The top yoke of our transformer needs a liner on its front and rear faces, 1,200 a year. It separates the yoke from the steel clamp that presses on it, and from leads at up to 380 V that rise nearby.

Take the middle of the yoke's lower edge as datum. The yoke is 346 mm long and 80 mm high. Flat steel ties, 64 mm wide and 1 mm thick, lie on its face at x = -130, 0 and 130; the liner lies over them. The clamp covers everything from z = 41 upwards. Below that the liner is exposed, with the nearest lead's metal 7 mm from the yoke's face.

Six studs in 7.5 mm insulating tubes pass through at x = ±12, ±118 and ±142, z = 62. The assembly is squeezed by the studs, then varnished and baked.

The clamp reaches only the upper part of the yoke, but the leads pass the lower part. One sheet therefore covers the whole face, 346 x 80 mm, and serves as clamp liner and lead barrier together.

Pressboard suits the place: it yields a little under the clamp, evens out the pressure on the ties, and soaks up the varnish that then holds it. At 1 mm it takes little of the 7 mm between yoke and leads.

Six 8.5 mm holes leave 1 mm on the diameter round the stud tubes, which allows for a stack that is not quite square. The outline is a plain rectangle with round holes, so a cheap steel-rule die cuts it in one stroke.

CAD program (FreeCAD, mm):

```python
"""Upper liner, drawn lying flat: y is the brief's z, the height above the yoke's lower edge, and the thickness runs along z, away from the yoke."""

import FreeCAD as App
import Part
from FreeCAD import Vector

SIDES = (-1, 1)
PITCH = 130
LIMB_X = (-PITCH, 0, PITCH)
YOKE_L = 346
YOKE_H = 80
LINER_T = 1
STUD_INSET = 18
TOP_STUD_OFFSET = 12
TOP_STUD_X = [x + s * TOP_STUD_OFFSET for x in LIMB_X for s in SIDES]
YOKE_HOLE = 8.5
length = YOKE_L
h = YOKE_H
holes = [(x, YOKE_H - STUD_INSET) for x in TOP_STUD_X]

piece = Part.makeBox(length, h, LINER_T, Vector(-length / 2, 0, 0))
piece = piece.cut([Part.makeCylinder(YOKE_HOLE / 2, LINER_T + 2, Vector(x, y, -1)) for x, y in holes])

result = piece
Part.show(result)
```
